Black front rim of a robot's head; everything in the face hangs on it. Datum: centre of the face at the lens front, x sideways, z up, depth rearward, in mm.

- Lens: 196.6 wide, z -65 to 66, 2.1 thick, bonded in, with a touch glass 163 x 99 x 0.7 on its back. The glass's tail goes rearward just below the display at x -46, and needs a slot 14 x 4.
- Display 165 x 100 x 4 on a gasket 1 thick when squeezed; picture centred at z 3. A chassis clamps it from behind with 2.6 screws at (±34, ±56).
- Camera 8.5 square at z 57. Light bars 44 x 2.4 at x ±85.3, centred at z 3. Their boards lie at depth 8.5, on 2 mm screws at x ±88.5, z -25 and 31.
- The head cover meets the frame at depth 26, pushed on from behind. It has four loops at x ±84.5, z -35 and 40, with catching edges at depth 17, and must pull off again.
- Separate cheek plates fill the sides from depth 5, z -54 to 46. Each hooks over the upper and lower end of a rib at x ±95, 36 high and centred at z 0.
- The neck enters from below, through an arch 67 wide that is open rearward from depth 14.

100 N on the crown comes in through the cover. Moulds: side slides, no lifters. 10,000 a year.

It is a rim and a mask in one moulding. PC-ABS takes the snaps and the push on the crown, and moulded black it needs no paint.

The mask is 2 mm thick and lies between lens and display. Its opening, 155 x 87 mm, frees the whole picture, and a shallow recess takes the touch glass. The four screw bosses end at depth 9.1: back of the mask 4.1, gasket 1, display 4. Tightening the chassis therefore squeezes the gasket by a set amount. Ribs tie these bosses to the rim.

Ledges reach 3.5 mm under the head cover at six places. On the four upper ones, 100 N over 1.2 x 6 mm each is 3.5 MPa in shear, so the hooks only keep the cover from tipping back.

Four hooks catch the cover's loops by 0.5 mm, with a return ramp of 55° so that it pulls off. Slides reach their barbs through the cheek openings, which avoids lifters.

The model, in CadQuery:

```python
"""Head frame. The black rim of the face, with the mask behind the lens."""

import math
import cadquery as cq

WALL, ARM_WALL, DRAFT = 2.5, 1.6, 0.75
ROOT_R = ARM_WALL / 2  # inside corners between thin walls
SHUT_OFF, GATE_RELIEF = 4, 0.5  # the lean of edges along which steel shuts on steel, and the room for a gate's vestige
SMALL_PILOT = 1.6
SMALL_BOSS = 4.4
PILOT = 2.1
BOSS = 5.6
BARB = 0.5
RETURN_RISE = 0.35
HEAD = ((0, -100, 100, -67, 68, 2.75, 2.75), (2.5, -102.3, 102.3, -70, 70.3, 2.75, 2.75), (8, -105, 105, -73.3, 72.8, 2.7, 2.7), (26, -108, 108, -75, 75, 2.6, 2.6),
        (55, -102, 102, -70, 71.5, 2.5, 2.5), (82, -84, 84, -57, 59, 2.4, 2.4), (102, -56, 56, -37, 39.5, 2.2, 2.2), (112, -25, 25, -16, 18, 2, 2),
        (114, -8, 8, -5, 6, 2, 2))
HEAD_SEAM = 26
LENS = (98.3, -65.3, 66.3)  # half width, bottom, top
LENS_BACK, FACE_BACK = 2.1, 4.1
SCREEN_W, SCREEN_H, SCREEN_Z = 155, 87, 3
PANEL_H = 100
PANEL_T = 4
TOUCH_GLASS, TOUCH_TAIL = (163, 99, 0.7), (14, 4)  # bonded to the back of the lens, and the slot for its tail
GASKET_FITTED = 1
PANEL_BACK = FACE_BACK + GASKET_FITTED + PANEL_T
CAMERA_Z, CAMERA_D, CAMERA_W = 57, 5, 8.5
BAR_X, BAR_W, BAR_L = 85.3, 2.4, 44
BAR_BOARD_X = 88.5
BAR_BOARD_Y = 8.5
BAR_SCREWS = 56
CHEEK = (-54, 46, 5, 54)  # bottom, top, front, rear
CHEEK_RIB_X, CHEEK_RIB_H, CHEEK_GATE_X = 95, 36, 102
NECK_GAP_W, NECK_GAP_FRONT, NECK_GAP_TOP = 67, 14, -37
HEAD_SCREWS = [(x, z) for x in (-34, 34) for z in (-56, 56)]
HEAD_SNAP_X, HEAD_SNAP_Y, HEAD_SNAP_W, HEAD_SNAPS = 84.5, 17, 6, (-35, 40)
HEAD_LEDGES = ((12, 66.2, 72.2), (45, 63, 69), (50, -62, -67.9))  # x, inner and outer edge of the ribs that keep the head cover flush and carry a push on it
MAIN_SOCKETS = {"neck": (47, 9), "display": (-46, 7), "camera": (0, 55), "microphones": (47, 43), "antenna": (40, 25), "left bar": (62, 36.5), "right bar": (-62, 36.5),
                "left touch": (62, 15.5), "right touch": (-62, 15.5), "crown touch": (38, 45.5), "touch glass": (-28, 7), "service": (66.3, 26)}


def tan(degrees):
    return math.tan(math.radians(degrees))


def rib(xs, ys, zs, way="+z", draft=DRAFT, r=0):
    """A block that has these sizes at its tip, which points along way, and grows toward its root."""
    spans, k, sign = [sorted(v) for v in (xs, ys, zs)], "xyz".index(way[1]), int(way[0] + "1")
    length, root = spans[k][1] - spans[k][0], [sum(s) / 2 for s in spans]
    root[k], grow = spans[k][sign < 0], length * tan(draft)
    u, v = (spans[i % 3][1] - spans[i % 3][0] + 2 * grow for i in (k + 1, k + 2))
    plane = cq.Plane(tuple(root), tuple(float(i == (k + 1) % 3) for i in range(3)), tuple(float(sign * (i == k)) for i in range(3)))
    if r:
        profile = cq.Workplane("XY").placeSketch(cq.Sketch().rect(u, v).vertices().fillet(r + grow))
    else:
        profile = cq.Workplane("XY").rect(u, v)
    return cq.Workplane(obj=profile.extrude(length, taper=draft).val().moved(cq.Location(plane)))


def block(xs, ys, zs):
    return rib(xs, ys, zs, draft=0)


def span(middle, size):
    return middle - size / 2, middle + size / 2


def peg(x, z, tip, d):
    """A round boss on the back of the face, of diameter d at its tip, growing toward its root."""
    length = tip - FACE_BACK
    return cq.Solid.makeCone(d / 2 + length * tan(DRAFT), d / 2, length, cq.Vector(x, FACE_BACK, z), cq.Vector(0, 1, 0))


def footed(shape, floor, r=ROOT_R):
    """A rib that stands on the floor at y = floor, with a radius round its foot. It comes on a patch of it, 0.2 thick."""
    box = shape.val().BoundingBox()
    patch = block((box.xmin - 2 * r, box.xmax + 2 * r), (floor - 0.2, floor), (box.zmin - 2 * r, box.zmax + 2 * r))
    foot = cq.selectors.BoxSelector((box.xmin - r, floor - 0.05, box.zmin - r), (box.xmax + r, floor + 0.05, box.zmax + r))
    return shape.union(patch).edges(foot).fillet(r)


def outline(z, x0, x1, y0, y1, before, behind):
    """A rounded outline at height z, widest at y = 0."""
    x, half, edges, steps = (x0 + x1) / 2, (x1 - x0) / 2, [], 14
    for deep, power in ((y0, before), (y1, behind)):
        turns = [k * math.pi / 400 for k in range(401)]
        rise = [math.sin(t) ** (2 / power) if 0 < k < 400 else 0 for k, t in enumerate(turns)]
        fine = [cq.Vector(x + half * math.copysign(abs(math.cos(t)) ** (2 / power), math.cos(t)), deep * r, z) for t, r in zip(turns, rise)]
        run = [0]
        for a, b in zip(fine, fine[1:]):
            run.append(run[-1] + (b - a).Length)
        points = [fine[0]]
        for k in range(1, steps):
            s = run[-1] * k / steps
            i = sum(v <= s for v in run) - 1
            points.append(fine[i] + (fine[i + 1] - fine[i]) * ((s - run[i]) / (run[i + 1] - run[i])))
        points.append(fine[-1])
        ways = [cq.Vector(0, way * deep, 0).normalized() * (run[-1] / steps) for way in (1, -1)]
        edges.append(cq.Edge.makeSpline(points, tangents=ways, parameters=list(range(len(points))), scale=False))
    return cq.Wire.assembleEdges(edges)


def even(rows, count):
    """Rows at even steps, on curves that pass through the given ones and never overshoot them."""
    steps = [math.hypot(b[0] - a[0], max(abs(v - u) for u, v in zip(a[1:5], b[1:5]))) for a, b in zip(rows, rows[1:])]
    rates = [[(v - u) / h for u, v in zip(a, b)] for a, b, h in zip(rows, rows[1:], steps)]
    slopes = [rates[0], *([2 * p * q / (p + q) if p * q > 0 else 0 for p, q in zip(a, b)] for a, b in zip(rates, rates[1:])), rates[-1]]
    out = []
    for i in range(count):
        s, k = i * sum(steps) / (count - 1), 0
        while k < len(steps) - 1 and s > steps[k]:
            s, k = s - steps[k], k + 1
        t, h = s / steps[k], steps[k]
        out.append([(1 + 2 * t) * (1 - t) ** 2 * a + t * (1 - t) ** 2 * h * p + t * t * (3 - 2 * t) * b + t * t * (t - 1) * h * q
                    for a, b, p, q in zip(rows[k], rows[k + 1], slopes[k], slopes[k + 1])])
    return out


def skin(rows, wall=0, count=12):
    """A smooth solid along z through the rows; with wall, the room that far inside it."""
    rows, wires, outward = even(rows, count), [], (-1, 1, -1, 1)
    for k, (z, *sides, before, behind) in enumerate(rows):
        a, b = rows[max(k - 1, 0)], rows[min(k + 1, count - 1)]
        slopes = [(b[i] - a[i]) / (b[0] - a[0]) * way for i, way in enumerate(outward, 1)]
        shift = wall * math.sin(math.atan(sum(slopes) / 4))
        sides = [v - way * (wall * math.hypot(1, s) - shift * s) for v, s, way in zip(sides, slopes, outward)]
        wires.append(outline(z + shift, *sides, before, behind))
    return cq.Solid.makeLoft(wires)


def hook(reach, width):
    """A snap hook that stands on a plate, with a return ramp of 55 degrees. Its origin is under the edge that it catches, x toward that edge."""
    profile = [(-1.75, -0.5), (-0.3, -0.5), (-0.1, reach - 0.07), (BARB, reach + RETURN_RISE), (BARB, reach + 0.7), (-0.35, reach + 2.3), (-1.3, reach + 2.3)]
    return (cq.Workplane("XZ", origin=(0, width, 0)).polyline(profile).close().extrude(2 * width)
            .intersect(rib((-4, 4), span(0, width), (-1, reach + 3))))


BACKWARD = cq.Plane((0, 0, 0), (-1, 0, 0), (0, 1, 0))
HEAD_LATCHES = [cq.Plane((s * HEAD_SNAP_X, FACE_BACK, z), (s, 0, 0), (0, 1, 0)) for s in (1, -1) for z in HEAD_SNAPS]
BAR_HOLES = [(s * BAR_BOARD_X, SCREEN_Z + t * BAR_SCREWS / 2) for s in (1, -1) for t in (1, -1)]


def head_form(wall=0):
    return cq.Workplane(obj=skin(HEAD, wall, 22).moved(cq.Location(BACKWARD)))


def cheek_form(gap=0):
    """The patch of the head's side that a cheek plate takes."""
    bottom, top, front, rear = CHEEK
    corners = [(front - gap, bottom + 2 - gap), (HEAD_SEAM, bottom - gap), (rear + gap, bottom + 3 - gap), (rear + gap, top - 3 + gap), (HEAD_SEAM, top + gap), (front - gap, top - 2 + gap)]
    patch = cq.Sketch().polygon([*corners, corners[0]]).vertices().fillet(12 + gap)
    return cq.Workplane("YZ", origin=(60, 0, 0)).placeSketch(patch).extrude(55)


def neck_gap(lean=DRAFT):
    """The arch through which the neck enters"""
    front = NECK_GAP_FRONT - 1
    width = NECK_GAP_W - 2 * (HEAD_SEAM - front) * (tan(lean) - tan(DRAFT))
    return (rib(span(0, width), (front, 135), (-100, NECK_GAP_TOP), "-y", lean, 10)
            .intersect(rib(span(0, NECK_GAP_W + 6), (NECK_GAP_FRONT, 160), (-100, 0), draft=0, r=14)))


def lens_seat(gap=0.25):
    half, bottom, top = LENS
    edge = outline(-1, -half - gap, half + gap, bottom - gap, top + gap, 2.75, 2.75)
    return cq.Solid.extrudeLinear(edge, [], cq.Vector(0, 0, LENS_BACK + 1)).moved(cq.Location(BACKWARD))


# the room behind the face
room = head_form(WALL).intersect(block((-150, 150), (FACE_BACK, 150), (-150, 150)))
room = room.faces("<Y").edges().fillet(WALL / 2)
for x, z, _ in HEAD_LEDGES:
    for s in (1, -1):
        room = room.cut(rib(span(s * x, 1.3), (FACE_BACK - 1, HEAD_SEAM - 0.05), (z, 1.3 * z), "+y"))
for x, z in HEAD_SCREWS:  # ties from the bosses to the rim
    room = room.cut(rib((x, math.copysign(90, x)), (FACE_BACK - 1, PANEL_BACK - 0.4), span(z, 1.3), "+y"))

cheek = cheek_form(0.15)
frame = (
    head_form()
    .intersect(block((-150, 150), (-10, HEAD_SEAM - 0.05), (-150, 150)))
    .cut(room)
    .cut(lens_seat())
    .cut(neck_gap(SHUT_OFF))
    .cut(cheek)
    .cut(cheek.mirror("YZ"))
)
for s in (1, -1):  # room in the frame's ledges for the vestiges of the cheeks' gates
    frame = frame.cut(block((s * 98, s * (CHEEK_GATE_X + 0.9)), (CHEEK[2] - 0.15 - GATE_RELIEF, CHEEK[2]), span(0, 5)))

# camera well, bosses, ribs and snap hooks
fittings = (
    rib(span(0, CAMERA_W + 2.6), (FACE_BACK, FACE_BACK + 2.8), span(CAMERA_Z, CAMERA_W + 2.6), "+y")
    .cut(block(span(0, CAMERA_W + 0.2), (0, 9), span(CAMERA_Z, CAMERA_W + 0.2)))
)
for x, z in HEAD_SCREWS:
    fittings = fittings.union(peg(x, z, PANEL_BACK, BOSS))
for x, z in BAR_HOLES:
    fittings = fittings.union(peg(x, z, BAR_BOARD_Y, SMALL_BOSS))
for s in (1, -1):
    for t in (1, -1):
        fittings = fittings.union(rib(span(s * 20, 10), (FACE_BACK, PANEL_BACK - 1), span(t * (PANEL_H / 2 + 0.8), 1.2), "+y"))
    fittings = fittings.union(footed(rib(span(s * CHEEK_RIB_X, 1.2), (FACE_BACK, HEAD_SEAM - 2), span(0, CHEEK_RIB_H), "+y"), FACE_BACK))
    for x, z, edge in HEAD_LEDGES:
        fittings = fittings.union(rib(span(s * x, 1.2), (HEAD_SEAM - 0.05, HEAD_SEAM + 3.5), (z + math.copysign(0.1, z), edge), "+y"))
reach = HEAD_SNAP_Y - FACE_BACK
snap = hook(reach, HEAD_SNAP_W).union(rib((-1.7, BARB + 0.3), span(0, HEAD_SNAP_W + 3), (0, reach - 2.75)))
for at in HEAD_LATCHES:
    fittings = fittings.union(snap.val().moved(cq.Location(at)))
frame = frame.union(fittings)

# openings for the screen, the light bars, the camera and the tail of the touch glass
screen = cq.Workplane("XZ", origin=(0, FACE_BACK, SCREEN_Z)).rect(SCREEN_W, SCREEN_H).extrude(3).edges("|Y").fillet(1)
bars = (
    cq.Workplane("XZ", origin=(0, FACE_BACK, SCREEN_Z))
    .pushPoints([(-BAR_X, 0), (BAR_X, 0)])
    .slot2D(BAR_L + 0.2, BAR_W + 0.2, 90)
    .extrude(3)
)
camera = cq.Workplane("XZ", origin=(0, FACE_BACK, CAMERA_Z)).circle(CAMERA_D / 2).extrude(3)
tail = (
    cq.Workplane("XZ", origin=(MAIN_SOCKETS["display"][0], FACE_BACK, -(TOUCH_GLASS[1] + TOUCH_TAIL[1]) / 2))
    .rect(*TOUCH_TAIL)
    .extrude(3)
    .edges("|Y")
    .fillet(1)
)
frame = frame.cut(screen).cut(bars).cut(camera).cut(tail)
frame = frame.cut(block(span(0, TOUCH_GLASS[0] + 0.6), (0, LENS_BACK + TOUCH_GLASS[2] + 0.1), span(0, TOUCH_GLASS[1] + 0.6)))

# pilot holes
head_pilots = cq.Workplane("XZ", origin=(0, PANEL_BACK, 0)).pushPoints(HEAD_SCREWS).circle(PILOT / 2).extrude(PANEL_BACK - FACE_BACK + 0.9)
bar_pilots = cq.Workplane("XZ", origin=(0, BAR_BOARD_Y, 0)).pushPoints(BAR_HOLES).circle(SMALL_PILOT / 2).extrude(BAR_BOARD_Y - FACE_BACK + 0.7)
frame = frame.cut(head_pilots).cut(bar_pilots)

result = frame
```
